The left shin rest of an exoskeleton hangs in front of the leg, but the machine's frame is outside it. Connect the two, so that the rest comes off forwards when the wearer gets in.

Datum: knee axis, x rearward, z up, y inward from the leg plane. The frame has a slot open to the front at x −51 and closed at x 1 with corners of 6.5 mm radius, z −98 to −127, back wall y 5. Lips 3 mm high narrow its mouth from y −12 to −8. A 6 mm plunger pin comes up at x −34, y −1.5, with 8 mm stroke. The rest's carrier is 28 mm wide, centred on y 125, and rocks on a pin along y at x −113, z −112.5. The pin has a 9 mm spigot, 13 mm long, on its inner end, where an M6 cap screw with a washer 12 mm across and 1.6 mm thick draws it tight. The carrier's boss, 14 mm in radius, should land on your part after 15° each way. At full knee torque, 1,960 N pushes the rest forward. Twelve a year.

The load acts 147 mm inward of where the bar leaves the frame, so bending rules: 1,960 × 0.147 = 288 N m. The bar is a hook milled from 7075 plate, 28.8 mm high, and anodised.

- It is 18 mm thick at the frame and thins to 12 mm near the carrier, as the moment falls. At the frame the plain stress is 288,000 / (28.8 × 18² / 6) = 185 MPa. At the 5.5 mm root radius I estimate 320 MPa, still to be tested.
- Grooves 3.2 mm deep run on the slot's lips with 0.1 mm play and are flared at the nose, so the bar finds its way in.
- A 7 mm hole from below takes the plunger pin.
- The arm's rear face lies at x −127, 14 mm from the pin's axis, where the carrier's boss lands.
- A lug beyond the carrier holds the pin's spigot in a 9 mm bore. The pin is thus held at one end only, and goes in through the carrier from the other side.

The part in CadQuery (millimetres):

```python
"""Shin bar left."""

import math
import cadquery as cq

LEG_Y, FOOT_Y = 280, 155  # from the machine's middle to the leg plane, and to the middle of the foot
CALF_Y = LEG_Y - FOOT_Y
LEAD_IN = 0.5


def outline(z, *corners):
    """A closed wire at z through corners (x, y), or (x, y, radius) where they are rounded; the first is sharp."""
    points = [cq.Vector(*c[:2]) for c in corners]
    wire = cq.Workplane("XY", origin=(0, 0, z)).moveTo(*corners[0][:2])
    for k in range(1, len(corners)):
        point = points[k]
        if len(corners[k]) == 2:
            wire = wire.lineTo(point.x, point.y)
            continue
        radius = corners[k][2]
        back = (points[k - 1] - point).normalized()
        on = (points[(k + 1) % len(points)] - point).normalized()
        half = back.getAngle(on) / 2
        reach, rise = radius / math.tan(half), radius / math.sin(half) - radius
        start, end = point + back * reach, point + on * reach
        middle = point + (back + on).normalized() * rise
        wire = wire.lineTo(start.x, start.y).threePointArc((middle.x, middle.y), (end.x, end.y))
    return wire.close()


TAB_FRONT = -51
BAR_TOP, BAR_BOTTOM, BAR_BED, BAR_ROOT, BAR_FRONT = -98, -127, 5, 1, -132
BAR_OUT = -31  # the shin bar thickens with its moment, from 12 at the pads to 18 at the frame, for the knee's peak torque
LIP_IN, LIP_HEIGHT, SLOT_CORNER, BAR_PLAY = -8, 3, 6.5, 0.1  # the shin bar runs in a T-slot
PLUNGER_X, PLUNGER_Y = -34, (LIP_IN + BAR_BED) / 2
PLUNGER_STROKE, PLUNGER_HOLE_D = 8, 7
PAD_X = -113
PAD_SPIGOT_D = 9
PAD_PIN_SEAT = 13
CARRIER_HALF = 14
CARRIER_PLAY = 0.2
PAD_WASHER_T = 1.6
PAD_WASHER_Y = CALF_Y + CARRIER_HALF + CARRIER_PLAY + PAD_PIN_SEAT + 3 - PAD_WASHER_T


def make_shin_bar():
    low, high, lug, bed = BAR_BOTTOM + BAR_PLAY, BAR_TOP - BAR_PLAY, CALF_Y + CARRIER_HALF + CARRIER_PLAY, BAR_BED - BAR_PLAY
    bar = outline(
        low,
        (BAR_ROOT, BAR_OUT + 5), (TAB_FRONT + 12, BAR_OUT, 60), (-96, BAR_OUT, 52), (BAR_FRONT - 7, 30, 58),
        (BAR_FRONT - 7, lug + 23, 4), (-103, lug + 23, 3), (-103, lug), (BAR_FRONT + 5, lug),
        (BAR_FRONT + 5, 100, 60), (BAR_FRONT + 9, 38, 46), (-87, -13, 40), (TAB_FRONT, -13, 5.5),
        (TAB_FRONT, bed), (BAR_ROOT - 6, bed), (BAR_ROOT, bed - 3),
    ).extrude(high - low)

    # room for the carrier's edge
    bar = bar.cut(
        cq.Workplane("XY", origin=(BAR_FRONT + 8.2, lug - 2.5, low))
        .slot2D(5 + 6.4, 6.4, 90)
        .extrude(high - low)
    )

    envelope = (
        cq.Workplane("XY", origin=(-160, BAR_OUT - 5, low))
        .box(BAR_ROOT + 160, 170 - (BAR_OUT - 5), high - low, centered=False)
        .edges("|Y")
        .fillet(SLOT_CORNER)
    )
    bar = bar.intersect(envelope)

    groove = [
        (TAB_FRONT - 8, -13), (BAR_ROOT + 4, -13), (BAR_ROOT + 4, LIP_IN + 5),
        (BAR_ROOT - 6, LIP_IN + BAR_PLAY), (TAB_FRONT - 8, LIP_IN + BAR_PLAY),
    ]
    for z in (low, high - LIP_HEIGHT - 0.2):  # for the slot's lips, flared at the nose
        bar = bar.cut(cq.Workplane("XY", origin=(0, 0, z)).polyline(groove).close().extrude(LIP_HEIGHT + 0.2))

    # the plunger's fitted bore with a lead-in
    r, depth = PLUNGER_HOLE_D / 2, PLUNGER_STROKE + 2
    bar = bar.cut(
        cq.Workplane("XZ", origin=(PLUNGER_X, PLUNGER_Y, low))
        .polyline([(0, 0), (r + LEAD_IN, 0), (r, LEAD_IN), (r, depth), (0, depth)])
        .close()
        .revolve(360, (0, 0), (0, 1))
    )

    # the pad's spigot and its washer
    pad = cq.Workplane("XZ", origin=(PAD_X, PAD_WASHER_Y, (BAR_TOP + BAR_BOTTOM) / 2))
    bar = bar.cut(pad.circle(PAD_SPIGOT_D / 2).extrude(PAD_PIN_SEAT + 2))
    bar = bar.cut(pad.circle(13 / 2).extrude(-10))
    return bar


result = make_shin_bar()
```
